If power fails, a fire monitor is turned by a handwheel, which has to stand clear of the drive it turns; this part links the two. The drive's shaft ends in a plain tail, 15.95 mm across and 22 mm long, with a 3 mm cross hole at mid-length. Measured from the start of that tail, the handwheel's hub begins at 36 mm, with a 12 mm bore 23 mm deep and a 3 mm cross hole 11 mm in. It passes up to 7 N m either way, stands in spray and soot, and has to come apart with a punch; 100 a year.

The part is a socket at one end and a stub at the other, turned from stainless 303, which machines easily and needs no coating in the wet.

The socket is 16 mm in bore and 23 mm deep, so the tail goes in fully with 1 mm to spare. Outside it is 22 mm, a 3 mm wall. Beyond the socket it tapers to 16 mm, and at 36 mm a square shoulder stops the handwheel. The stub is 11.97 mm across and 22 mm long.

A 3 mm cross hole at the middle of each joint takes a spring pin, which carries torque both ways, holds endwise and can be punched out. The stub's pin is the more heavily loaded: 7 N m across 12 mm puts 580 N on each end of it, about 130 MPa in a hollow pin.

CAD program (FreeCAD, mm):

```python
"""Pan stalk. Lengthens a worm to its handwheel."""

import FreeCAD as App
import Part
from FreeCAD import Vector

WORM_JOURNAL = 16
STUB_D = 12
STUB_L = 22
CROSS_PIN = 3
PAN_STALK = 36
STALK_D = 16
STALK_SOCKET_D = 22


def turned(*points):
    """Revolves a half section of (diameter, height) or (diameter, height, chamfer) about the Z axis."""
    plain, outline = [Vector(p[0] / 2, 0, p[1]) for p in points], []
    for k, (p, here) in enumerate(zip(points, plain)):
        beside = (plain[k - 1], plain[(k + 1) % len(plain)])
        outline += [here + (other - here).normalize() * p[2] for other in beside] if len(p) > 2 else [here]
    section = Part.Face(Part.makePolygon(outline + outline[:1]))
    return section.revolve(Vector(0, 0, 0), Vector(0, 0, 1), 360)


def stalk_blank(length):
    stub, core = STUB_D - 0.03, WORM_JOURNAL - 0.25
    return [(WORM_JOURNAL, 0, 0.4), (STALK_SOCKET_D, 0, 0.5), (STALK_SOCKET_D, STUB_L + 9), (STALK_D, STUB_L + 12), (STALK_D, length, 0.5), (stub, length),
            (stub, length + STUB_L, 0.5), (0, length + STUB_L), (0, STUB_L + 3 + 0.3 * core), (core, STUB_L + 3), (core, STUB_L + 1), (WORM_JOURNAL, STUB_L + 1)]


length = PAN_STALK

stalk = turned(*stalk_blank(length))
for z in (STUB_L / 2, length + STUB_L / 2):
    stalk = stalk.cut(Part.makeCylinder(CROSS_PIN / 2, 2 * STALK_SOCKET_D, Vector(-STALK_SOCKET_D, 0, z), Vector(1, 0, 0)))

result = stalk
Part.show(result)
```
